This open-topped housing holds a 30 A fused switch on an overhead busway indoors (2,000 a year) and carries 10 kg. From the middle of its floor's underside, in mm, the floor takes M5 fixings at x/y ±37/-54, ±37/80, ±65/132 and 90/-186, 5 mm pins at 75/-70 and -90/94, 3 mm rivets at -106/158 and -106/178, an insulator seat 110 x 64 at 0/122, and an opening 170 x 42 at 0/163; the cover's skirt, 239 x 398 inside, closes over the rim at z = 100. In the right wall a 56 mm rotor turns at y/z 17/47; its plate brings 4 mm rivets at -75/42, -75/16 and 81/69, and 10.5 mm heads 35 mm from that axis at 3, 63 and 141 degrees; pivots come at 5/12 (6 mm), -37/78 and -63/76 (5 mm), hasp rivets (4 mm) at 103/80 and 117/70, a latch tail at -63/26, a sight slot 4 x 18 at -38/44, and conduit, 28.2 or 44 mm, through either side at -168/39.

Floor and four walls fold from one laser-cut blank of 1.5 mm DC01, so this many holes need no press tools. The bends have a 1.5 mm inside radius, small reliefs free the corners, and the wall seams are welded before painting.

At 235 x 394 mm outside, the box leaves 2 mm all round inside the cover's skirt. The M5 fixings get 6.4 mm holes for clinch nuts, since 1.5 mm of sheet holds less than two turns of thread. The right wall has a 58 mm hole that lets the rotor in, with three slots running out of it to clear the rivet heads.

Both walls have a 28.2 mm knockout within a 44 mm one, and the fitter opens only the side where the conduit enters. A 28.2 mm hole left open in the other wall would let a finger reach live terminals. Each knockout is a 1.1 mm slit broken by two 3 mm ties. In each wall the two rings have their ties a quarter turn apart, so that either size can be broken out.

CAD program (CadQuery, mm):

```python
"""Box."""

from math import acos, asin, cos, degrees, radians, sin, tan
import cadquery as cq

BOX_W, BOX_L, BOX_H, SHEET, LEG_H = 235, 394, 100, 1.5, 72
SIDE = BOX_W / 2
WALL = BOX_W / 2 - SHEET
RIM = LEG_H + BOX_H
CONDUIT, CONDUIT_D, KNOCKOUT_D = (-168, 39), 28.2, 44  # conduit trade sizes 3/4 and 1 1/4
OPENING_W, OPENING_L, OPENING_Y = 170, 42, 163
HASP_Y = 110
HASP_Z = RIM - 8
HASP_RIVETS = [(-7, -12), (7, -22)]
PLATE_T = 3
POLARIZERS = [(75, -70), (-90, 94)]
NOSE_L = 64
NOSE_Y = 122
NOSE_SEAT = 110
WINDOWS = [(OPENING_Y, OPENING_W, OPENING_L), (NOSE_Y + 4, NOSE_SEAT + 1, NOSE_L + 9)]  # in the floor
STAB_SCREWS = [(-65, 132), (65, 132)]
EARTH_SPRING, EARTH_RIVETS, EARTH_SCREW = (-106, 168), [(0, -10), (0, 10)], (90, -186)
BASE_SCREW_X = 37
BASE_SCREWS = [(s * BASE_SCREW_X, y) for y in (-54, 80) for s in (-1, 1)]
AXIS = (17, LEG_H + 47)  # y and z of bail, spindle and handle
BAIL_SWING = 42
EAR_PLAY, RIB_PLAY = 68, 42  # lost motion: rocker to bail, handle to crank
RUN_UP = 22  # on opening, the rocker strikes the bail so far past dead centre
CRANK_SWING = BAIL_SWING + EAR_PLAY
HANDLE_SWING, HANDLE_OFF = 100, 122
MID_SWING = HANDLE_OFF + 180 - HANDLE_SWING / 2
CRANK_OFF = MID_SWING + CRANK_SWING / 2
DEAD_CENTRE = CRANK_OFF - BAIL_SWING - RUN_UP
CRANK_W = 24
RIB_R = 39
RIB_NOSE = 4
PILLAR_R = 35
PILLAR_D = 12
DRAFT = 2
HANDLE_X = 123
CRANK_X = 123
BRIDGE_X = 147.5
TOOTH_R = 28
RIB_ANGLE = RIB_PLAY / 2 + degrees(asin((CRANK_W / 2 + RIB_NOSE + (CRANK_X + PLATE_T - HANDLE_X) * tan(radians(DRAFT))) / RIB_R))
RIB_REACH = PILLAR_D / 2 + RIB_NOSE + (BRIDGE_X + PLATE_T - HANDLE_X) * tan(radians(DRAFT))
PILLAR_ANGLE = HANDLE_SWING / 2 + RIB_ANGLE + degrees(acos((RIB_R**2 + PILLAR_R**2 - RIB_REACH**2) / (2 * RIB_R * PILLAR_R)))
PLATE_RIVETS = [(-92, -5), (-92, -31), (64, 22)]
LATCH_T = 2
LATCH_PIVOT = (-12, -35)
LATCH_HELD = 7
LATCH_FREE = 12
TAIL = (-80, -21)
TAIL_W = 8
LEVER_PIVOT = (-54, 31)
LEVER_STOP = (-80, 29)


def polar(r, angle):
    return (r * cos(radians(angle)), r * sin(radians(angle)))


def on_latch(at, angle):
    """How high a point of the latch lies at that angle; it is drawn as the shut cover holds it."""
    turn = radians(angle - LATCH_HELD)
    return LATCH_PIVOT[1] + (at[0] - LATCH_PIVOT[0]) * sin(turn) + (at[1] - LATCH_PIVOT[1]) * cos(turn)


PILLARS = [MID_SWING + PILLAR_ANGLE, DEAD_CENTRE + 180, MID_SWING - PILLAR_ANGLE]  # angles about the axis
UP = (True, True, False)


def strip(across, along):
    """Sheet bent up at both ends; the inside radius of each bend is the sheet's thickness."""
    outside = cq.Workplane().box(across, along, BOX_H, centered=UP).edges("|Y and <Z").fillet(2 * SHEET)
    inside = (
        cq.Workplane(origin=(0, 0, SHEET))
        .box(across - 2 * SHEET, along, BOX_H, centered=UP)
        .edges("|Y and <Z")
        .fillet(SHEET)
    )
    return outside.cut(inside)


def latch_slots(plane, play):
    """In the wall: a slot that clears the latch's tail by play / 2 at either end of its swing, and the sight slot."""
    top = on_latch((TAIL[0] - LATCH_T / 2, TAIL[1] + TAIL_W / 2), 0)
    low = on_latch((TAIL[0] - LATCH_T / 2, TAIL[1] - TAIL_W / 2), LATCH_FREE)
    stop = plane.pushPoints([(TAIL[0] + 0.6, (top + low) / 2)]).rect(6.5 + play, top - low + play).extrude(SHEET)
    sight = plane.pushPoints([(-55, -3)]).rect(4, 18).extrude(SHEET)
    return stop.union(sight)


box = strip(BOX_W, BOX_L - 8).union(strip(BOX_L, BOX_W - 8).rotate((0, 0, 0), (0, 0, 1), 90))

# the walls close up above the corner reliefs
relief = cq.Workplane(origin=(0, 0, 4))
box = box.union(relief.rarray(BOX_W - SHEET, 1, 2, 1).box(SHEET, BOX_L, BOX_H - 4, centered=UP))
box = box.union(relief.rarray(1, BOX_L - SHEET, 1, 2).box(2 * WALL - 0.4, SHEET, BOX_H - 4, centered=UP))

for y, width, length in WINDOWS:
    box = box.cut(
        cq.Workplane(origin=(0, y, 0)).box(width, length, SHEET, centered=UP).edges("|Z").fillet(3)
    )
floor = cq.Workplane("XY")
earth_rivets = [(EARTH_SPRING[0] + x, EARTH_SPRING[1] + y) for x, y in EARTH_RIVETS]
for points, d in (
    (BASE_SCREWS + STAB_SCREWS + [EARTH_SCREW], 6.4),
    (earth_rivets, 3.2),
    (POLARIZERS, 5.1),
):
    box = box.cut(floor.pushPoints(points).circle(d / 2).extrude(SHEET))

for x in (WALL, -SIDE):  # the side without conduit stays closed
    for d in (KNOCKOUT_D, CONDUIT_D):  # concentric knockouts hang on two ties; slit instead of sheared
        plane = cq.Workplane("YZ", origin=(x, *CONDUIT))
        ties = (3, d + 2) if d == KNOCKOUT_D else (d + 2, 3)
        slit = plane.circle(d / 2).circle(d / 2 - 1.1).extrude(SHEET)
        box = box.cut(slit.cut(plane.rect(*ties).extrude(SHEET)))

wall = cq.Workplane("YZ", origin=(WALL, 0, 0))
hasp_rivets = [(HASP_Y + y, HASP_Z - LEG_H + z) for y, z in HASP_RIVETS]
box = box.cut(wall.pushPoints(hasp_rivets).circle(4.2 / 2).extrude(SHEET))

spindle = cq.Workplane("YZ", origin=(WALL, AXIS[0], AXIS[1] - LEG_H))
box = box.cut(spindle.circle(TOOTH_R + 1).extrude(SHEET))  # lets the rocker in
box = box.cut(latch_slots(spindle, 1))
for angle in PILLARS:
    box = box.cut(
        spindle.pushPoints([polar(PILLAR_R / 2, angle)])
        .slot2D(PILLAR_R + PILLAR_D, PILLAR_D, angle)
        .extrude(SHEET)
    )
for points, d in (([LEVER_PIVOT, LEVER_STOP], 5.2), ([LATCH_PIVOT], 6.2), (PLATE_RIVETS, 4.2)):
    box = box.cut(spindle.pushPoints(points).circle(d / 2).extrude(SHEET))

result = box
```
